The front of a dredging head needs a replaceable edge that scrapes silt off concrete. Datum: the front edge and underside of the head's floor plate.

- Floor plate: 5 mm thick, with five 9 mm holes 25 mm behind its edge, at 0, ±110 and ±220 mm from the middle.
- Button-head screws M8 x 14 go in from above. Nothing may hang below the edge piece to catch on the ground.
- The head's side plates stand 540 mm apart inside, and reach 20 mm ahead of the floor plate.
- The edge must meet the ground before any of these.
- Load: 2,700 N rearward, perhaps at one stone.
- Sand wears it all day. 60 a year, and spares.

Wear and a quick change decide this piece. It is a plain bar of 450 HB plate, 524 x 80 x 10 mm, laser-cut, so a spare costs little.

It lies under the floor plate and leads it by 25 mm, which puts its edge 5 mm ahead of the side plates. The upper side is ground to a 45 degree bevel and lifts the silt inward; a 2 mm land keeps the edge from chipping.

The five M8 threads are in the lip itself. The screws pass 5 mm of floor and enter by 9, so they end 1 mm inside the underside and nothing drags. Shared evenly, the push is 540 N a screw. If one screw took all of it, its threaded section would see 2,700 / 36.6 = 74 MPa in shear.

The part in build123d (millimetres):

```python
"""Scraper lip. The origin is the middle of its front lower edge, 25 mm ahead of the floor plate's edge and 10 mm below its underside; x runs rearward and z up."""

from math import acos, radians, sin, tan
from build123d import *

HOOD_HALF = 270
LIP_W, LIP_T, LIP_BOLT, LIP_BOLTS = 80, 10, 50, (-220, -110, 0, 110, 220)


def outline(points):
    """A face through corners (x, y) or (x, y, radius)."""
    edges, corners = [], []
    for before, here, after in zip([points[-1], *points], points, [*points[1:], points[0]]):
        p = Vector(*here[:2])
        a, b = ((Vector(*q[:2]) - p).normalized() for q in (before, after))
        r = here[2] if len(here) > 2 else 0
        half = acos(max(-1, min(1, a.dot(b)))) / 2
        corners.append((p + a * (r / tan(half)), p + (a + b).normalized() * (r / sin(half) - r), p + b * (r / tan(half))) if r else (p,))
    for this, following in zip(corners, [*corners[1:], corners[0]]):
        if len(this) == 3:
            edges.append(Edge.make_three_point_arc(*this))
        if (following[0] - this[-1]).length > 1e-6:
            edges.append(Edge.make_line(this[-1], following[0]))
    face = Face(Wire(edges))
    return face if face.normal_at().Z > 0 else -face


LIP_BEVEL, LIP_LAND, LIP_HALF = 45, 2, HOOD_HALF - 8
LIP_HOLES = [(LIP_BOLT, y) for y in LIP_BOLTS]

with BuildPart() as p:
    extrude(Plane.XZ * outline([(0, 0), (LIP_W, 0), (LIP_W, LIP_T), ((LIP_T - LIP_LAND) / tan(radians(LIP_BEVEL)), LIP_T), (0, LIP_LAND)]), amount=LIP_HALF, both=True)
    with Locations(*LIP_HOLES):
        Hole(8 / 2)

result = p.part
```
